- Turns on a robot's base and carries its upper arm between two cheeks. 50 a year.
- Datum: pan axis, z from the base's mounting face.
- Below, at z = 249: a turntable with a 150 mm spigot, twelve M6 on a 180 mm circle and a 6 mm dowel. A 16 mm stop pin sits on a 213 mm circle, and a notch in the near rim takes a 6 mm gauge pin.
- The turntable's inner screws and a 100 mm cable stand go in from above afterwards.
- Arm's hinge: level, at x = 25, z = 440. Its hub is 198 mm across and 184 wide.
- Near side: 126 mm spigot, twelve M6 and a 6 mm dowel. Far side: 92 mm spigot, six M6, an M5 earth screw and a 6 mm gauge pin. Both have 154 mm flanges on a 141 mm screw circle, seated 107 mm from the middle.
- Covers meet it 128 mm from the middle, each on six M4.
- Drive torque: 800 N m peak.
- Overrun: rubber pads, 100 × 40 × 20, before and behind the hub, take about 50 kN (estimate).
- Cables rise inside both cheeks.

A hollow fork with cable room in both cheeks is a casting: A356 in sand, poured on its side, with 1.5° of draft from the parting. Walls are 8 mm and the foot is 14 mm, which gives its M6 threads more than two diameters. In front, outside those threads, the saddle thins the foot to 3 mm at the rim.

The cheeks' inner faces stand at 95 mm, 3 mm clear of the hub. Their pads are 12 mm thick and tapped through. The near one carries the drive: 800 / 0.0705 / 12 = 946 N a screw, which friction holds. Both cheeks are bored in line in one set-up, so the hub doesn't bind.

The saddle's floor lies at z = 300. It falls 15° behind and 40° in front, so the arm can stoop and meet each rubber pad on a land. Three 6 mm ribs under the front land carry the blow into the foot. The three under the rear land run on under the floor to 59 mm from the pan axis, where their pad starts. If they started at 76 mm, like the front ones, 44% of the blow, 22 kN, would bear on the bare 8 mm floor, 8.8 mm out from the ribs on average. Over the pad's width that is 22 000 × 8.8 / (100 × 8² / 6) = 182 MPa, and cast A356-T6 yields at about 165 MPa. The ribs' overhang is 23.6 mm deep at its root, where the three bend to 22 000 × 8.8 / (3 × 6 × 23.6² / 6) = 116 MPa. The floor between them, 29 mm wide, bends to 50 000 / (100 × 40) × 29² / 12 / (8² / 6) = 82 MPa. Their inner edges slope down to the foot at 76 mm, clear of the turntable's spigot.

A 104 mm hole in that floor passes the 100 mm cable stand and a driver for the turntable's screws. The stop pin's boss is 35 mm across and holds 26 mm of pin. It runs up into the saddle's floor: if it ended level with the pin, the core between boss and floor would be only 1 to 8 mm thick, which sand can't hold.

The part in FreeCAD (millimetres):

```python
"""Shoulder."""

import math
import FreeCAD as App
import Part
from FreeCAD import Vector

SHOULDER_X, SHOULDER_Z = 25, 440  # axis 2 from axis 1 and from the mounting face
SHOULDER_R = 102
SHOULDER_WALL = 8
# height, rear, front, half width, and the exponent of the outline
SHOULDER_ROWS = [(190, -124, 124, 124, 2), (276, -124, 124, 124, 2), (298, -108, 122, 124, 2.3), (325, -80, 118, 126, 2.8), (350, -68, 118, 139, 3.6),
                 (380, -72, 122, 147, 4.8), (410, -76, 126, 147, 5.8), (SHOULDER_Z + SHOULDER_R, -77, 127, 147, 6)]
DRAFT = 1.5  # degrees, from the parting of a casting
STOCK, PRINT = 3, 5  # on the machined faces of a casting, and how far a core stands out of them
PITCH = {4: 0.7, 5: 0.8, 6: 1}
DRILL_POINT = 118
LEAD_IN = 0.6  # chamfer on seats and spigots
PIN_TIGHT = 0.02  # a hole that holds a pin is reamed this much under it
GAUGE = 6  # the pin that sets an axis to zero lies in two notches, or in two holes, when they are in line


def circle(pcd, count, start=0, at=(0, 0)):
    """Points evenly spaced on a bolt circle."""
    return [(at[0] + pcd / 2 * math.cos(a), at[1] + pcd / 2 * math.sin(a)) for a in (math.radians(start + 360 * k / count) for k in range(count))]


NEAR, FAR = -1, 1


def flank(side, y, x=0, z=0):
    """A face on the near or the far side of a link."""
    return App.Placement(Vector(x, side * y, z), App.Rotation(Vector(1, 0, 0), -90 * side))


def on_flank(side, points):
    """A link's (x, z) points as that flank has them."""
    return [(x, -side * z) for x, z in points]


GAP, PAD, SEAM = 95, 107, 128  # the fork's inner faces, pads and covers, from the middle
CHEEK_BORE = {NEAR: 126, FAR: 92}
CHEEK_SCREWS = {NEAR: 12, FAR: 6}
CHEEK_PCD, CHEEK_M, CHEEK_FLANGE = 141, 6, 154
GAUGE_R = 64
RIB_T = 6
CHEEK_WALL = 8
CAST_BOSS_FLARE = 0.5  # in a casting, the boss of a cover's screw narrows toward the wall, so that its root stays light
COVER_M = 4
COVER_SCREWS = [*(circle(166, 1, a, (SHOULDER_X, SHOULDER_Z))[0] for a in (0, 60, 120, 180)), (SHOULDER_X - 52, 366), (SHOULDER_X + 52, 366)]
COVER_SPINE = (400, SHOULDER_Z)  # the heights of the cover's middle line
BASE_H = 247
BASE_D = (256, 248)
STOP_CIRCLE, STOP_PIN, STOP_PIN_SEAT = 213, (16, 40), 26
SHOULDER_FOOT, SHOULDER_FLOOR = BASE_H + 2, 14
SADDLE_Z, SADDLE_X, SADDLE_FALL, SADDLE_TOE, SADDLE_HOLE = 300, (-57, 59), (15, 40), 255, 104
SADDLE_RIBS = (76, 35, 59)  # three under each land: from the axis, and apart; under the floor, the rear ones start where their pad does
TURNTABLE_SPIGOT = 150
TURNTABLE_PCD = 180
NOTCH_LONG = 16


def spline(points, start, end):
    """The cubic through points at the parameters 0, 1, 2 and so on, with its derivatives at both ends."""
    last = len(points) - 1
    factors, slopes = [0], [start]
    for i in range(1, last):
        factors.append(1 / (4 - factors[-1]))
        slopes.append(((points[i + 1] - points[i - 1]) * 3 - slopes[-1]) * factors[-1])
    slopes.append(end)
    for i in range(last - 1, 0, -1):
        slopes[i] = slopes[i] - slopes[i + 1] * factors[i]
    third = [slope * (1 / 3) for slope in slopes]
    poles = [points[0], points[0] + third[0]]
    poles += [(points[i] + third[i]) * 2 - points[i + 1] + third[i + 1] for i in range(1, last)]
    poles += [points[last] - third[last], points[last]]
    curve = Part.BSplineCurve()
    curve.buildFromPolesMultsKnots(poles, [4] + [1] * (last - 1) + [4], [float(k) for k in range(last + 1)], False, 3)
    return curve.toShape()


def section(z, x0, x1, half, n, slope):
    """The outline across the link at z. Both halves lean in from the parting, y = 0, by slope."""
    mid, depth, edges = (x0 + x1) / 2, (x1 - x0) / 2, []
    turns = [k * math.pi / 400 for k in range(401)]
    rise = [abs(math.sin(t)) ** (2 / n) if 0 < k < 400 else 0 for k, t in enumerate(turns)]
    lean = min(slope * half, 0.6 * depth) * min(n - 2, 1)
    for side in (NEAR, FAR):
        fine = [Vector(mid + (depth - lean * r) * math.copysign(abs(math.cos(t)) ** (2 / n), math.cos(t)), side * half * r, z) for t, r in zip(turns, rise)]
        run = [0]
        for a, b in zip(fine, fine[1:]):
            run.append(run[-1] + (b - a).Length)
        points = [fine[0]]
        for k in range(1, 14):
            s = run[-1] * k / 14
            i = sum(r <= s for r in run) - 1
            points.append(fine[i] + (fine[i + 1] - fine[i]) * ((s - run[i]) / (run[i + 1] - run[i])))
        points.append(fine[-1])
        start, end = (Vector(-lean, way * side * half, 0).normalize() * (run[-1] / 14) for way in (1, -1))
        edges.append(spline(points, start, end))
    return Part.Wire(edges)


def round_end(row, radius):
    """Rows that close a link like a puck about its hinge."""
    z, x0, x1, half, n = row
    mid, depth, rows = (x0 + x1) / 2, (x1 - x0) / 2, []
    for f in (0.12, 0.2, 0.3, 0.4, 0.5, 0.6, 0.7, 0.8, 0.87, 0.93, 0.97, 0.99, 1):
        c = math.sqrt(1 - f * f)
        rows.append((z + radius * (1 - c), mid - depth * f, mid + depth * f, half * (1 - c**n) ** (1 / n), n - (n - 2) * 0.62 * c**1.5))
    return rows


def even(rows):
    """Rows at even steps, on curves that pass through the given ones and never overshoot them."""
    steps = [math.hypot(b[0] - a[0], max(abs(v - u) for u, v in zip(a[1:4], b[1:4]))) for a, b in zip(rows, rows[1:])]
    rates = [[(v - u) / h for u, v in zip(a, b)] for a, b, h in zip(rows, rows[1:], steps)]
    slopes = [rates[0], *([2 * p * q / (p + q) if p * q > 0 else 0 for p, q in zip(a, b)] for a, b in zip(rates, rates[1:])), rates[-1]]
    out, count = [], min(max(round(sum(steps) / 14), 20), 40)
    for i in range(count):
        s, k = i * sum(steps) / (count - 1), 0
        while k < len(steps) - 1 and s > steps[k]:
            s, k = s - steps[k], k + 1
        t, h = s / steps[k], steps[k]
        out.append([(1 + 2 * t) * (1 - t) ** 2 * a + t * (1 - t) ** 2 * h * p + t * t * (3 - 2 * t) * b + t * t * (t - 1) * h * q
                    for a, b, p, q in zip(rows[k], rows[k + 1], slopes[k], slopes[k + 1])])
    return out


def sculpted(wall=0):
    """A link's outer body, or with wall the room inside it."""
    rows = SHOULDER_ROWS
    beside = [(rows[max(k - 1, 0)], rows[min(k + 1, len(rows) - 1)]) for k in range(len(rows))]
    rows = [(r[0], *(r[i] + way * wall * math.hypot(1, (b[i] - a[i]) / (b[0] - a[0])) for i, way in ((1, 1), (2, -1), (3, -1))), r[4]) for r, (a, b) in zip(rows, beside)]
    rows = rows[:-1] + round_end((rows[-1][0] - wall, *rows[-1][1:]), wall - SHOULDER_R)[::-1]
    slope = math.tan(math.radians(DRAFT))
    return Part.makeLoft([section(*row, slope) for row in even(rows)], True, False, False, 8)


def slab(x0, x1, y0, y1, z0, z1):
    return Part.makeBox(x1 - x0, y1 - y0, z1 - z0, Vector(x0, y0, z0))


def spun(profile):
    """The solid of an (r, z) outline turned about z."""
    points = [Vector(r, 0, z) for r, z in profile]
    return Part.Face(Part.makePolygon(points + points[:1])).revolve(Vector(0, 0, 0), Vector(0, 0, 1), 360)


def drill(face, points, kind, d, depth):
    """Holes with their drills' points, to cut in a face."""
    if kind == "tap":
        r, deep = (d - PITCH[d]) / 2, depth + 3 * PITCH[d]
    else:
        r, deep = (round(d) - 0.2) / 2, depth + 0.5
    hole = spun([(0, 0), (d / 2, 0), (d / 2, -depth), (r, -depth), (r, -deep), (0, -deep - r / math.tan(math.radians(DRILL_POINT / 2)))])
    return [hole.transformed((face * App.Placement(Vector(x, y, 0), App.Rotation())).toMatrix()) for x, y in points]


def tapped_through(face, points, m, wall):
    return drill(face, points, "tap", m, wall + 2.5 * PITCH[m])


def bore(face, d, depth, fit=False):
    """A round seat, to cut in a face."""
    r = d / 2
    mouth = [(r + LEAD_IN, 0.2), (r + LEAD_IN, 0), (r, -LEAD_IN)] if fit else [(r, 0.2)]
    return spun([(0, 0.2), *mouth, (r, -depth), (0, -depth)]).transformed(face.toMatrix())


def gauge_notch():
    """For the gauge pin, in the rim of the foot."""
    r, y, z = GAUGE / 2, -BASE_D[1] / 2, SHOULDER_FOOT
    arc = Part.Arc(Vector(r, y, z), Vector(0, y + r, z), Vector(-r, y, z)).toShape()
    sides = Part.makePolygon([Vector(-r, y, z), Vector(-r, y - GAUGE, z), Vector(r, y - GAUGE, z), Vector(r, y, z)])
    return Part.Face(Part.Wire([arc, *sides.Edges])).extrude(Vector(0, 0, NOTCH_LONG))


def screw_bosses(side, d, y0, y1, flare):
    """Bosses for a cover's screws, each run out into the wall: away from the spine, the line down the cover's middle. flare: how many times as wide they get."""
    bosses = []
    for x, z in COVER_SCREWS:
        out = Vector(x - SHOULDER_X, 0, z - min(max(z, COVER_SPINE[0]), COVER_SPINE[1])).normalize()
        across = Vector(-out.z, 0, out.x)
        screw = Vector(x, side * y0, z)
        left, right = screw + across * (d / 2), screw - across * (d / 2)
        arc = Part.Arc(left, screw - out * (d / 2), right).toShape()
        root = screw + out * 20
        sides = Part.makePolygon([right, root - across * (flare * d / 2), root + across * (flare * d / 2), left])
        bosses.append(Part.Face(Part.Wire([arc, *sides.Edges])).extrude(Vector(0, side * (y1 - y0), 0)))
    return bosses


def cheek_metal():
    """What stands in the room of both cheeks: the pads, and the bosses of the cover's screws."""
    metal = []
    for side in (NEAR, FAR):
        metal.append(Part.makeCylinder((CHEEK_FLANGE + 1) / 2, PAD + STOCK - GAP - 1, Vector(SHOULDER_X, side * (GAP + 1), SHOULDER_Z), Vector(0, side, 0)))
        metal += screw_bosses(side, 2.5 * COVER_M, SEAM - 4.5 * COVER_M, SEAM + PRINT + 1, CAST_BOSS_FLARE)
    return metal


def saddle(wall, half):
    """The room between the shoulder's cheeks, grown by wall."""
    (back, front), (gentle, steep) = SADDLE_X, (math.tan(math.radians(fall)) for fall in SADDLE_FALL)
    toe = front + (SADDLE_Z - SADDLE_TOE) / steep
    outline = [(-150, SADDLE_Z - (150 + back) * gentle), (back, SADDLE_Z), (front, SADDLE_Z), (toe, SADDLE_TOE),
               (150, SADDLE_TOE - (150 - toe) * gentle), (150, 570), (-150, 570)]
    points = [Vector(x, -half, z) for x, z in outline]
    face = Part.Face(Part.makePolygon(points + points[:1]))
    if wall:
        return face.makeOffset2D(wall, 2).extrude(Vector(0, 2 * half, 0))
    room = face.extrude(Vector(0, 2 * half, 0))
    corner = Vector(front, 0, SADDLE_Z)
    return room.makeFillet(6, [e for e in room.Edges if (e.CenterOfMass - corner).Length < 0.01])


def shoulder_body():
    return sculpted().common(slab(-700, 700, -SEAM, SEAM, SHOULDER_FOOT, 700))


def shoulder_core():
    # the room runs straight out through the seams so that no feather edge is left
    half = SEAM - 1
    core = sculpted(SHOULDER_WALL).common(slab(-700, 700, -half, half, SHOULDER_FOOT + SHOULDER_FLOOR, 700))
    mouths = [f for f in core.Faces if abs(f.CenterOfMass.y) > half - 0.001]
    core = core.fuse([f.extrude(Vector(0, math.copysign(1 + PRINT, f.CenterOfMass.y), 0)) for f in mouths])
    core = core.cut(saddle(SHOULDER_WALL, GAP + CHEEK_WALL))
    core = core.cut(cheek_metal())
    # up into the floor, as sand can't hold a thin slot there
    core = core.cut(Part.makeCylinder(1.1 * STOP_PIN[0], SADDLE_Z - SHOULDER_FOOT, Vector(-STOP_CIRCLE / 2, 0, SHOULDER_FOOT)))
    start, apart, reach = SADDLE_RIBS  # the rear ribs' overhang slopes down to the foot
    ribs = []
    for y in (-apart, 0, apart):
        y0, y1 = y - RIB_T / 2, y + RIB_T / 2
        ribs.append(slab(start, start + 60, y0, y1, SHOULDER_FOOT, SADDLE_Z))
        rear = [(-start - 60, SHOULDER_FOOT), (-start, SHOULDER_FOOT), (-start, SHOULDER_FOOT + SHOULDER_FLOOR), (-reach, SADDLE_Z - 10),
                (-reach, SADDLE_Z), (-start - 60, SADDLE_Z), (-start - 60, SHOULDER_FOOT)]
        ribs.append(Part.Face(Part.makePolygon([Vector(x, y0, z) for x, z in rear])).extrude(Vector(0, RIB_T, 0)))
    return core.cut(ribs)


def make_shoulder():
    shoulder = shoulder_body().cut(shoulder_core())
    shoulder = shoulder.cut(saddle(0, GAP))
    shoulder = shoulder.cut(Part.makeCylinder(SADDLE_HOLE / 2, 21, Vector(0, 0, SADDLE_Z - 20)))

    foot = App.Placement(Vector(0, 0, SHOULDER_FOOT), App.Rotation(Vector(1, 0, 0), 180))
    shoulder = shoulder.cut(bore(foot, TURNTABLE_SPIGOT, SHOULDER_FLOOR + 1, True))
    holes = tapped_through(foot, circle(TURNTABLE_PCD, 12, 15), 6, SHOULDER_FLOOR)
    holes += drill(foot, circle(TURNTABLE_PCD, 1, 180), "ream", 6, SHOULDER_FLOOR + 1)
    holes += drill(foot, circle(STOP_CIRCLE, 1, 180), "ream", STOP_PIN[0] - PIN_TIGHT, STOP_PIN_SEAT + 1)
    shoulder = shoulder.cut(holes)
    shoulder = shoulder.cut(gauge_notch())

    for side in (NEAR, FAR):
        pad = flank(side, PAD, SHOULDER_X, SHOULDER_Z)
        # the way in, and the bore in a cheek
        shoulder = shoulder.cut(bore(flank(side, SEAM, SHOULDER_X, SHOULDER_Z), CHEEK_FLANGE + 3, SEAM - PAD))
        shoulder = shoulder.cut(bore(pad, CHEEK_BORE[side], PAD - GAP + 1, True))
        count = CHEEK_SCREWS[side]
        holes = tapped_through(pad, circle(CHEEK_PCD, count, 180 / count), CHEEK_M, PAD - GAP)
        holes += drill(flank(side, SEAM), on_flank(side, COVER_SCREWS), "tap", COVER_M, 2.7 * COVER_M)
        if side == NEAR:
            holes += drill(pad, circle(CHEEK_PCD, 1, 180), "ream", CHEEK_M, PAD - GAP + 1)
        else:
            holes += drill(pad, circle(2 * GAUGE_R, 1, 180), "ream", GAUGE, PAD - GAP + 1)
            holes += tapped_through(pad, circle(132, 1, 60), 5, PAD - GAP)  # earth
        shoulder = shoulder.cut(holes)
    return shoulder.removeSplitter()


result = make_shoulder()
Part.show(result)
```
